Each leg of a toy robot is a geared motor, and this right half of its housing, 200,000 a year, carries gears, motor and frame. From the hub's axis on the seam, x forward, y up, z outward, in mm, it supports a 10 mm journal ending at z 4.1 (50 N sideways); 2 mm gear shafts at (-8.7, 14.0), (-7.8, 24.8) and (-9.8, 36.1), ending at z 7.5, and (-12.4, 49.5), at z 10.5; and a can motor 24 mm across with flats 17 mm apart, whose front and 8 mm boss sit at (-22.5, 69.9), z 10. Frame pins of 4.8 mm run along z at (-24, 16) and (-24, 32), centred on z 0, and at (0, 56) and (0, 72), centred on z 8; hip pins drop in at (-40, 80) and (-8, 80), z 8; and a cable socket 11.8 x 15.3 mm with a flange opens upward, centred at (-24.25, 96). Four 1.8 mm screws join the left half at (1.3, 15), (1.3, 32.6), (-17, 19.5) and (-7.6, 72.6). A lid on z 17 takes two more at (-8.6, 80) and (-25.8, 46.1), and holds the shaft of a 23 mm encoder wheel, which turns free at (-17.3, 57.2), z 12.3 to 14.5; a white cover presses a 2.24 mm peg in at (-37.6, 79.6). An encoder board 11 mm wide and 1 mm thick slides in along z, the middle of its back at (-33.6, 54.7), facing 36.7 degrees up from x.

Gears, motor and leg frame all need to be placed from one piece, so I mould the half shell in ABS with every seat in it. Walls are about 1.2 mm. The shell steps from 8.6 mm deep over the gears to 17 mm round the motor.

The journal runs in a boss 2.55 mm long, where 50 N gives 50 / (10 x 2.55) = 2 MPa. The shafts' ends sit in blind 2.1 mm bores, so they cannot wander out.

A 1.75 mm plate with an 8.1 mm bore centres the can motor, and a rib against its flat stops it turning.

The rear lug reaches across the seam and belongs wholly to this half, so its pin holes are not split. Each lug has a cross hole between its two pin holes.

A groove at the seam traps half of the socket's flange. The heads of the three screws over the gears are sunk in this half. The mould parts at the seam, and a slide forms the hip pins' holes from above.

The model, in build123d:

```python
"""Motor shell right."""

import math
from functools import cache
from build123d import *

M = 8
BEAM_W, BEAM_T = 7.4, 7.8
BORE = 4.9
RECESS_D, RECESS_H = 6, 0.8
SHOULDER = BEAM_T / 2 - RECESS_H  # from the middle of a hole to the face that a pin's lip catches on
RING_D, POCKET_W, WEB = 7.1, 5.2, 2  # the cored pockets between two holes
CROSS_D, CROSS_ARM = 4.9, 1.9  # a cross hole at its mouth; the draft closes it until its waist grips the axle's arms by 0.02
DRAFT, BOSS_DRAFT = 0.6, 1.2
WALL = 1.2
HUB_D = 23.6
BARREL_W = 3.7
JOURNAL_D = 10
JOURNAL_PLAY = 0.2
BEARING_D, BEARING_Z, BARREL_ROOM = 12.8, (1.35, 3.9), 2.6  # the boss in each housing half that the journal runs in
CASE = [(-19.8, 46), (-19.8, 5), (-11, -2), (4, 8), (4, 35), (-4.2, 45), (-4.2, 46)]
CASE_W, SKIRT_W, SKIRT_Y, CASE_RIM, CASE_RIM_W = 8.6, 11.8, 37, 0.6, 3.5
BODY = [(-28.5, 44), (-4.2, 44), (-4.2, 82.7), (-40.7, 82.7), (-40.7, 60.4)]
BODY_W = 17
BODY_TOP = 84
LID_W = 18.4
LID_R = (2, 4)
BLOCK_CHAMFER = 1.2
WHITE = [(-29.9, 43.7), (-26, 50), (-34, 60.5), (-34, 78), (-17, 78), (-13, 84), (-42, 84), (-42, 60)]
HEAD_X, HEAD_TOP, HEAD_W = (-35.6, -12.4), 93.3, 11.6  # the block round the socket
NECK_X, NECK_TOP, NECK_W, HEAD_R = (-34.3, -14.2), 96, 8.3, 1.2
REAR_LUG, FRONT_LUG = (-3 * M, 3 * M), (0, 8 * M)  # their middle holes
HIP_X, HIP_Y = (-5 * M, -M), 10 * M  # the two rows of pin holes on top
PLUG_X = -23
CASE_SCREWS, LID_SCREWS = [(1.3, 32.6), (1.3, 15), (-17, 19.5)], [(-8.6, 80), (-25.8, 46.1)]
TOP_SCREW = (-7.6, 72.6)  # under the lid, it shuts the housing round the socket and the can
SCREW_D = 1.8
SCREW_HEAD = 3.4
PILOT_D = 1.45
BOSS_D = 4
LID_EAR_D = 5.5
LID_EAR_Z = 15.9
WHITE_PEG, PEG_D, PRESS = (-37.6, 79.6), 2.2, 0.04
FINE, COARSE = 0.5, 0.7
Z_HUB, Z_LOW_IDLER, Z_PINION, Z_WHEEL, Z_HIGH_IDLER, Z_ENCODER_PINION, Z_ENCODER, Z_MOTOR = 27, 20, 11, 22, 17, 9, 44, 11
TRAIN = [  # from the hub up: shaft, module, teeth that it meets, its own, direction from the shaft before
    ("low idler", COARSE, Z_HUB, Z_LOW_IDLER, 122), ("third wheel", COARSE, Z_LOW_IDLER, Z_PINION, 85),
    ("second wheel", COARSE, Z_WHEEL, Z_PINION, 100), ("high idler", COARSE, Z_WHEEL, Z_HIGH_IDLER, 101),
    ("encoder wheel", COARSE, Z_HIGH_IDLER, Z_ENCODER_PINION, 123), ("rotor", FINE, Z_ENCODER, Z_MOTOR, 112)]
HUB_GEAR_W = 4.6
WHEEL_W = 2.2
PINION_W = 4.8
STEP = 2.4
ENCODER_Z = 12.3
ARBOR_D = 2
ARBOR_BORE = 2.1
ARBOR_L = 14
LONG_ARBOR_L = 20
ARBOR_GRIP = 2.8
GEAR_DISH = 1.1
ENCODER_ROOM = 24.2
CAN_D = 24
CAN_FLATS = 17
CAN_BOSS = 8
CAN_Z = 10
ENCODER_BOARD, ENCODER_BOARD_AT, ENCODER_BOARD_LEAN = (11, 28.4, 1), (-33.6, 54.7), 36.7
FORK_AT = (2.8, 10.7)
GUIDE_PLAY, GUIDE_LIP, GUIDE_WALL = 0.05, 0.6, 1.1  # the grooves that hold the board's edges
JACK_W = 11.8
JACK_LOW = 6.4
JACK_HIGH = 8.9
JACK_FLANGE, JACK_FLANGE_AT = 1, (-2.6, -1.4)
CRANK_POSE = 5  # degrees that the hub's gear is turned; it sets the angles of the teeth, not the places of the shafts
CUT = Mode.SUBTRACT
X, Y, Z = Vector(1, 0, 0), Vector(0, 1, 0), Vector(0, 0, 1)


def outline(points, radius=0.0, inset=0.0):
    """A polygon, moved in by inset, with round corners."""
    with BuildSketch() as sketch:
        area = sum(a[0] * b[1] - a[1] * b[0] for a, b in zip(points, [*points[1:], points[0]]))
        Polygon(*(points if area > 0 else points[::-1]), align=None)
        if inset:
            offset(amount=-inset, kind=Kind.INTERSECTION)
        if radius:
            fillet(sketch.vertices(), radius)
    return sketch.sketch


def rect(x0, x1, y0, y1, radius=0.0):
    return outline([(x0, y0), (x1, y0), (x1, y1), (x0, y1)], radius)


def discs(diameter, *centres):
    with BuildSketch() as sketch:
        with Locations(*(centres or [(0, 0)])):
            Circle(diameter / 2)
    return sketch.sketch


def bar(width, *runs):
    """Round-ended strips, each from one point to another."""
    with BuildSketch() as sketch:
        for start, end in runs:
            run = Vector(end) - Vector(start)
            with Locations(Vector(start) + run / 2):
                SlotCenterToCenter(run.length, width, rotation=math.degrees(math.atan2(run.Y, run.X)))
    return sketch.sketch


def cross(across, arm):
    with BuildSketch() as sketch:
        Rectangle(across, arm)
        Rectangle(arm, across)
    return sketch.sketch


def prism(sketch, start, end, mode=Mode.ADD, plane=Plane.XY, draft=DRAFT):
    """Extrudes the sketch from the height start, where it has its size, to end, narrowing by the draft."""
    base, solids = plane.offset(start), []
    for face in sketch.faces():
        solid = extrude(base * face, end - start, dir=plane.z_dir, mode=Mode.PRIVATE).solid()
        walls = [f for f in solid.faces() if abs(f.normal_at().dot(plane.z_dir)) < 0.5]
        solids.append(solid.draft(walls, base, math.copysign(draft, end - start)) if draft else solid)
    add(solids, mode=mode)


def slab(sketch, start, end, mode=Mode.ADD, plane=Plane.XY):
    prism(sketch, start, end, mode, plane, draft=0)


def both_ways(sketch, middle=0.0, half=BEAM_T / 2):
    """A body that is drafted to both sides of its parting."""
    prism(sketch, middle, middle + half)
    prism(sketch, middle, middle - half)


def turned(points, axis=Axis.Z, mode=Mode.ADD):
    """Revolves (radius, height) about Z, or (length, radius) about X."""
    revolve(Plane.XZ * outline(points), axis, mode=mode)


def lean(depth):
    return depth * math.tan(math.radians(DRAFT))


def at(origin, x=X, z=Z):
    return Plane(origin, x, z).location


def polar(radius, angle):
    return Vector(radius * math.cos(math.radians(angle)), radius * math.sin(math.radians(angle)))


@cache
def pin_hole(through=True):
    """A hole of one module along z with its recesses; if not through, drafted from +z and ending at the lip's face."""
    waist = 0 if through else -SHOULDER - 0.4
    half = [(BORE / 2, waist), (BORE / 2 + lean(SHOULDER - waist), SHOULDER), (RECESS_D / 2, SHOULDER), (RECESS_D / 2 + 0.02, M / 2), (0, M / 2)]
    with BuildPart() as hole:
        turned(half + ([(r, -z) for r, z in half[:0:-1]] if through else [(0, waist)]))
    return hole.part


@cache
def cross_hole(half=M / 2):
    with BuildPart() as hole:
        for side in (1, -1):
            prism(cross(CROSS_D + 2 * lean(half - M / 2), CROSS_ARM + 2 * lean(half - M / 2)), side * half, 0)
    return hole.part


def waisted(span):
    with BuildSketch() as sketch:
        Rectangle(span - 2, POCKET_W)
        with Locations((span / 2, 0), (-span / 2, 0)):
            Circle(RING_D / 2, mode=CUT)
    return sketch.sketch


@cache
def pocket():
    """The cored pocket on the +z side between two neighbouring holes along x."""
    with BuildPart() as core:
        prism(waisted(M), M / 2, WEB / 2)
    return core.part


def cut(tool, places):
    add([place * tool for place in places], mode=CUT)


def pockets(rows, plane=Plane.XY, sides=(1, -1)):
    cut(pocket(), [plane.location * at((Vector(a) + Vector(b)) / 2, Vector(b) - Vector(a), Z * side)
                   for row in rows for a, b in zip(row, row[1:]) for side in sides])


def beam_holes(rows, crosses=(), plane=Plane.XY):
    """Rows of holes with the pockets between them; those in crosses take an axle."""
    cut(pin_hole(), [plane.location * Pos(p) for p in dict.fromkeys(p for row in rows for p in row) if p not in crosses])
    if crosses:
        for row in rows:
            for point, neighbour in zip(row, [*row[1:], row[-2]]):
                if point in crosses:
                    cut(cross_hole(), [plane.location * at(point, Vector(neighbour) - Vector(point))])
    pockets(rows, plane)


def row(count, start=(0, 0), angle=0):
    return [tuple(round(v, 6) for v in (Vector(start) + polar(k * M, angle)))[:2] for k in range(count)]


def gear_train():
    """For each shaft: where it stands, the angle that puts its teeth in mesh, and its turns for one of the shaft before."""
    shafts, centre, phase = {}, Vector(0, 0), CRANK_POSE
    for name, module, met, own, way in TRAIN:
        centre = centre + polar(module * (met + own) / 2, way)
        phase = way + 180 + 180 / own - (phase - way) * met / own
        shafts[name] = ((centre.X, centre.Y), phase, -met / own)
    return shafts


SHAFTS = gear_train()
CAN_AT, ENCODER_AT = SHAFTS["rotor"][0], SHAFTS["encoder wheel"][0]
GEAR_LOW = {"low idler": -HUB_GEAR_W / 2, "third wheel": -HUB_GEAR_W / 2, "second wheel": STEP - HUB_GEAR_W / 2, "high idler": 2 * STEP + 0.1, "encoder wheel": 2 * STEP - 0.3}
GEAR_HIGH = {"low idler": HUB_GEAR_W / 2, "third wheel": GEAR_LOW["third wheel"] + PINION_W + WHEEL_W - GEAR_DISH,
             "second wheel": GEAR_LOW["second wheel"] + PINION_W + WHEEL_W - GEAR_DISH, "high idler": GEAR_LOW["high idler"] + WHEEL_W}
ARBOR_TOP = {"low idler": CASE_W - 1.1, "third wheel": CASE_W - 1.1, "second wheel": CASE_W - 1.1, "high idler": SKIRT_W - 1.3, "encoder wheel": LID_W - 0.9}
MOUNT_Z = (CAN_Z + 0.05, SKIRT_W)  # the plate that centres the can motor
BOARD_PLANE = Plane((*ENCODER_BOARD_AT, ENCODER_Z + WHEEL_W / 2 - FORK_AT[1]), polar(1, ENCODER_BOARD_LEAN - 90), polar(1, ENCODER_BOARD_LEAN))
SKIRT = [(CASE[0][0], SKIRT_Y + 2), (CASE[0][0] + 2, SKIRT_Y), (BODY[1][0] - 2, SKIRT_Y), (BODY[1][0], SKIRT_Y + 2), (BODY[1][0], BODY[0][1] + 5), (CASE[0][0], BODY[0][1] + 5)]


def motor_room():
    """The room in a housing half, from the seam up to the motor's mounting plate."""
    long_case = [(CASE[0][0], CASE[0][1] + 3), *CASE[1:-1], (CASE[-1][0], CASE[-1][1] + 3)]
    with BuildPart() as room:
        prism(outline(long_case, inset=WALL), 0, CASE_W - WALL - 0.1)
        prism(discs(HUB_D + 0.6 + 2 * WALL), M + 1, BARREL_ROOM, CUT)
        prism(discs(HUB_D - 2 * WALL), 0, BARREL_ROOM)
        prism(outline(SKIRT, inset=WALL), 0, SKIRT_W - WALL - 0.1)
        prism(outline(BODY, inset=WALL), 0, SKIRT_W)
        prism(rect(HEAD_X[0] + WALL, HEAD_X[1] - WALL, HIP_Y, HEAD_TOP - 1.4), 0, HEAD_W - WALL - 0.1)
    return room.part


def socket_seat():
    """Half the seat of the socket, with the groove for its flange."""
    with BuildPart() as seat:
        for grow, (low, high) in ((0.15, (-M, 1)), (JACK_FLANGE + 0.15, JACK_FLANGE_AT)):
            prism(rect(PLUG_X - JACK_HIGH - grow, PLUG_X + JACK_LOW + grow, NECK_TOP + low - 0.1, NECK_TOP + high + 0.1), 0, JACK_W / 2 + grow - 0.05)
    return seat.part


def lid_plan():
    """The housing's wide part with the round front corners of its lid."""
    with BuildSketch() as plan:
        add(rect(WHITE[6][0], BODY[1][0], BODY[1][1], BODY_TOP))
        for radius, end in zip(LID_R, (0, -1)):
            fillet(plan.vertices().group_by(Axis.X)[-1].sort_by(Axis.Y)[end], radius)
    return plan.sketch


def hip_block(play=0.0):
    """The grey block round the rear pin holes, which stands through the white cover."""
    with BuildPart() as block:
        prism(rect(HIP_X[0] - M / 2 - play, HEAD_X[0] + 0.5, HIP_Y - SHOULDER - 2.6 - play, BODY_TOP + play), 0, SKIRT_W + play)
        chamfer(block.edges().group_by(Axis.Z)[-1].sort_by(Axis.Y)[0], BLOCK_CHAMFER)
    return block.part


def board_guides():
    """Two grooves for the edges of the encoder board."""
    back, front, wall = -GUIDE_PLAY, ENCODER_BOARD[2] + GUIDE_PLAY, -GUIDE_WALL - WALL / 2
    section = [(wall, -GUIDE_LIP), (back, -GUIDE_LIP), (back, GUIDE_PLAY), (front, GUIDE_PLAY), (front, -GUIDE_LIP), (front + GUIDE_WALL, -GUIDE_LIP), (front + GUIDE_WALL, WALL), (wall, WALL)]
    with BuildSketch() as guides:
        for side in (1, -1):
            add(outline([(x, side * (ENCODER_BOARD[0] / 2 + y)) for x, y in section]))
    return Pos(ENCODER_BOARD_AT) * Rot(0, 0, ENCODER_BOARD_LEAN) * guides.sketch


left = False

(rear_x, rear_y), (front_x, front_y), r = REAR_LUG, FRONT_LUG, BEAM_W / 2
rear_holes, front_holes = row(3, (rear_x, rear_y - M), 90), row(3, (front_x, front_y - M), 90)
arbors = [SHAFTS[name][0] for name in GEAR_LOW]
with BuildPart() as shell:
    prism(outline(CASE), 0, CASE_W)
    prism(outline(CASE, inset=-CASE_RIM) & rect(BODY[1][0] - 1, M, HUB_D / 2 - 1, BODY[1][1] + 3), 0, CASE_RIM_W)
    prism(discs(HUB_D + 0.6), CASE_W + 1, BARREL_W, CUT)
    prism(discs(HUB_D), 0, BARREL_W)
    prism(outline(SKIRT), 0, SKIRT_W)
    prism(outline(BODY), 0, BODY_W)
    prism(rect(WHITE[5][0] + 0.2, BODY[1][0], HIP_Y, BODY_TOP), 0, BODY_W)
    for span, top, width in ((HEAD_X, HEAD_TOP, HEAD_W), (NECK_X, NECK_TOP, NECK_W)):
        with BuildPart() as step:
            prism(rect(*span, HIP_Y, top), 0, width)
            fillet(step.edges().filter_by(Axis.Y).group_by(Axis.Z)[-1], HEAD_R)
    add(hip_block())
    for low, high in ((BODY[1][1] - 1, BODY[1][1] + LID_R[0]), (BODY_TOP - LID_R[1], BODY_TOP + 1)):
        prism(rect(BODY[1][0] - high + low + 1, 0, low, high) - lid_plan(), LID_W, SKIRT_W + 0.2, CUT, draft=2 * DRAFT)
    if not left:
        prism(rect(rear_x, CASE[0][0] + 0.6, rear_y - M - r + 1, rear_y + M + r - 1), 0, BEAM_T / 2)
        both_ways(bar(BEAM_W, (rear_holes[0], rear_holes[-1])))
    with BuildPart() as lug:
        both_ways(rect(BODY[1][0] - 2, front_x + r, front_y - M - r, front_y + M + r, r - 1), M)
    add(motor_room(), mode=CUT)
    prism(outline(BODY, inset=WALL), BODY_W, SKIRT_W, CUT)
    # The pin holes for the hip beams, in two blocks; the lips open into a slot below
    prism(rect(HIP_X[0] - 2, HEAD_X[0] + 0.5, HIP_Y - SHOULDER, BODY_TOP - 0.4), SKIRT_W, 0)
    prism(rect(HEAD_X[1] - 0.3, BODY[1][0] - 0.5, HIP_Y - SHOULDER, BODY_TOP - 0.4), SKIRT_W, 0)
    prism(discs(CAN_D + 1, CAN_AT) & rect(CAN_AT[0], 0, HIP_Y - SHOULDER - 1, HIP_Y - 0.5), 0, SKIRT_W, CUT)  # the can motor's corner slides through here
    for x in HIP_X:
        prism(rect(x - 2.9, x + 2.9, HIP_Y - SHOULDER - 1.2, HIP_Y - SHOULDER), 0, SKIRT_W - 0.9, CUT)
    cut(pin_hole(False), [at((x, HIP_Y, z), X, Y) for x in HIP_X for z in (0, M)])
    add(socket_seat(), mode=CUT)
    slab(discs(BEARING_D), *BEARING_Z)
    slab(discs(JOURNAL_D + JOURNAL_PLAY), 0, M, CUT)
    beam_holes([front_holes], [front_holes[1]], Plane.XY.offset(M))
    slab(rect(BODY[1][0] - 0.1, front_x - RECESS_D / 2 - 0.3, front_y - M - 2, front_y + M + 2), M + BEAM_T / 2, M + SHOULDER, CUT)  # groove beside the lug
    prism(board_guides(), SKIRT_W, 0)
    # Bosses for the lid's screws and the white cover's peg
    prism(discs(BOSS_D + 0.6, *LID_SCREWS, WHITE_PEG), SKIRT_W, BODY_W)
    slab(discs(LID_EAR_D + 0.2, *LID_SCREWS), LID_EAR_Z, BODY_W, CUT)
    prism(discs(PILOT_D, *LID_SCREWS), LID_EAR_Z, SKIRT_W - 0.6, CUT)
    prism(discs(PEG_D, WHITE_PEG), BODY_W, SKIRT_W + 1, CUT)
    prism(discs(BOSS_D, *CASE_SCREWS), CASE_W - 1, 0)
    prism(bar(BOSS_D + 0.2, (TOP_SCREW, (BODY[1][0] - BOSS_D / 2 - 0.5, TOP_SCREW[1]))), SKIRT_W, 0)
    prism(discs(PILOT_D + 0.03 if left else SCREW_D + 0.5, TOP_SCREW), 0, SKIRT_W, CUT)
    if left:  # it takes the screws and the arbors, and the encoder board stands on its ledge
        prism(discs(PILOT_D, *CASE_SCREWS), 0, CASE_W - 2, CUT)
        slab(rect(ENCODER_AT[0] - 3.5, BODY[1][0] - 0.6, BODY[0][1] + 0.6, ENCODER_AT[1] + 3.2), SKIRT_W - WALL - 0.1, SKIRT_W)
        for name, centre in zip(GEAR_LOW, arbors):
            end = (ARBOR_L if name in GEAR_HIGH else LONG_ARBOR_L) - ARBOR_TOP[name]
            foot, face = (SKIRT_W if centre[1] > SKIRT_Y else CASE_W) - 1, 0.1 - GEAR_LOW[name]
            prism(discs(BOSS_D + 0.2 + 4 * lean(foot - face), centre), foot, face, draft=BOSS_DRAFT)
            prism(discs(ARBOR_D + 0.02 + 2 * lean(end - face), centre), face, end - ARBOR_GRIP, CUT)
            slab(discs(ARBOR_D - PRESS / 2, centre), face, end, CUT)
        ledge = ENCODER_BOARD[1] / 2 - BOARD_PLANE.origin.Z
        slab(Pos(ENCODER_BOARD_AT) * Rot(0, 0, ENCODER_BOARD_LEAN) * rect(-GUIDE_WALL - WALL / 2, ENCODER_BOARD[2], -3, 3), ledge, ledge + WALL)
        mirror(about=Plane.XY, mode=Mode.REPLACE)
    else:  # it has the rear lug, and takes the screws' heads, the arbors' ends and the can motor's boss
        beam_holes([rear_holes], [rear_holes[1]])
        prism(discs(BOSS_D + 1.2, *CASE_SCREWS), CASE_W - 1, CASE_W - 2.6)
        prism(discs(SCREW_D + 0.35, *CASE_SCREWS), 0, CASE_W, CUT)
        slab(discs(SCREW_HEAD + 0.3, *CASE_SCREWS), CASE_W - WALL - 0.2, CASE_W, CUT)
        slab(outline([(-15.5, BODY[0][1] + 0.6), (-5, BODY[0][1] + 0.6), (-5, 53), (-13, 53), (-15.5, 51)]), SKIRT_W - WALL - 0.1, SKIRT_W)
        for name, centre in zip(GEAR_HIGH, arbors):
            prism(discs(BOSS_D + 0.2, centre), (SKIRT_W if centre[1] > SKIRT_Y else CASE_W) - 1, GEAR_HIGH[name] + 0.1)
            slab(discs(ARBOR_BORE, centre), 0, ARBOR_TOP[name] + 0.1, CUT)
        slab(rect(CAN_AT[0] - 9, CAN_AT[0] + 9, CAN_AT[1] - 6, BODY[2][1] - 0.6), *MOUNT_Z)
        slab(discs(CAN_BOSS + 0.1, CAN_AT), 0, BODY_W, CUT)
        prism(rect(CAN_AT[0] - 5, CAN_AT[0] + 5, CAN_AT[1] + CAN_FLATS / 2 + 0.05, CAN_AT[1] + CAN_FLATS / 2 + 1.4), MOUNT_Z[0] + 0.1, CAN_Z - 2.5)
        prism(board_guides(), SKIRT_W, SKIRT_W + 0.8, draft=20)  # lead-in for the encoder board
        prism(discs(ENCODER_ROOM, ENCODER_AT) & discs(BOSS_D + 3, LID_SCREWS[1]), BODY_W, SKIRT_W, CUT)

result = shell.part
```
